Upper shell of a slide-in battery pack for an outdoor robot. It closes over a sheet tray that carries the cells.

Origin: middle of the pack's lower front edge; x left, y rear, z up.
- Tray: 1.5 mm thick, 240 mm wide outside, with side lips. M3 screws join shell, lips and slide rails at y = 111 and 134, z = 15.
- On the tray: cells with their pads, 160 × 146 × 54 mm, and foam strips 4 mm thick along the front and rear walls.
- Handle in front: two M4 screws at x = ±51.5, z = 29, put in from inside.
- Socket behind, at x = -85, z = 26: nose 27.6 × 13.6 mm, M3 screws 20 mm to each side.
- Room: a bay 251 mm wide and 61 mm high at its mouth, with guides 244 mm apart inside and a bracket at y = 161.
- Loads: 100 N upward on the handle, 16.5 mm in front; knocks of 280 N.
- Closed against splashes; 200 a year.

The contents fix the size. Height is tray, cells and shell: 1.5 + 54 + 1.5 = 57 mm. Width is the tray plus two walls, 243 mm. Length is 146 mm of cells, two foam strips and two walls, 157 mm.

A deep-drawn shell needs a press tool, so this one is cut from 1.5 mm 5052 and folded down on four sides, then powder-coated. Front and rear walls run the full width. The side walls stop 0.2 mm short of them, so the corners close without clashing and leave a thin seam to seal. At the top of each corner the folds also leave a bend relief, 3 mm square, which opens into the pack. Seam and relief must both be filled with polyurethane sealant, or splashes get in.

Lifting by the handle tips it about its upper edge, 7.5 mm from the screws: 100 × 16.5 / 7.5 = 220 N, or 110 N a screw.

The side holes are 4.2 mm for M3, to take up folding tolerance. The socket's window is 28 × 14 mm.

CAD program (CadQuery, mm):

```python
"""Battery hood."""

import cadquery as cq

CLEAR = {3: 3.4, 4: 4.5, 5: 5.5, 6: 6.6}
LOOSE = {3: 4.2, 4: 5.5, 5: 6.6}  # for screws into welded, folded or formed pieces
CORNER_GAP = 0.2  # between the walls of a folded box
PACK_W = 243
PACK_L = 157
PACK_H = 57
PACK_T = 1.5
PACK_SCREW_YS = (111, 134)
PACK_SCREW_Z = 15
HANDLE = (116, 20, 15)
HANDLE_LEG = 13
HANDLE_Z = 29
HANDLE_SCREW_X = (HANDLE[0] - HANDLE_LEG) / 2
PLUG_X, PLUG_Z, PLUG_WINDOW, PLUG_SCREW_X = -85, 26, (28, 14), 20
LOW = (True, True, False)
SIDES = (1, -1)

t, bend = PACK_T, 2 * PACK_T


def folded(width, length):
    """A sheet folded down along both sides, running along y."""
    outer = cq.Workplane().box(width, length, PACK_H, centered=LOW).edges("|Y and >Z").fillet(bend)
    inner = cq.Workplane().box(width - 2 * t, length, PACK_H - t, centered=LOW).edges("|Y and >Z").fillet(t)
    return outer.cut(inner)


end_walls = (
    cq.Workplane()
    .pushPoints([(0, t / 2), (0, PACK_L - t / 2)])
    .box(PACK_W, t, PACK_H - bend, centered=LOW)
)
side_walls = (
    cq.Workplane()
    .pushPoints([(s * (PACK_W - t) / 2, PACK_L / 2) for s in SIDES])
    .box(t, PACK_L - 2 * (t + CORNER_GAP), PACK_H - bend, centered=LOW)
)

pack_screws = (
    cq.Workplane("YZ")
    .pushPoints([(y, PACK_SCREW_Z) for y in PACK_SCREW_YS])
    .circle(LOOSE[3] / 2)
    .extrude(PACK_W, both=True)
)
handle_screws = (
    cq.Workplane("XZ", origin=(0, PACK_T, HANDLE_Z))
    .pushPoints([(s * HANDLE_SCREW_X, 0) for s in SIDES])
    .circle(CLEAR[4] / 2)
    .extrude(bend)
)
plug = (
    cq.Workplane("XZ", origin=(PLUG_X, PACK_L, PLUG_Z))
    .rect(*PLUG_WINDOW)
    .pushPoints([(s * PLUG_SCREW_X, 0) for s in SIDES])
    .circle(CLEAR[3] / 2)
    .extrude(bend)
)

hood = (
    folded(PACK_W, PACK_L - 2 * bend)
    .union(folded(PACK_L, PACK_W - 2 * bend).rotate((0, 0, 0), (0, 0, 1), 90))
    .translate((0, PACK_L / 2, 0))
    .union(end_walls)  # the end walls close the corners
    .union(side_walls)
    .cut(pack_screws)
    .cut(plug)
    .cut(handle_screws)
)

result = hood
```
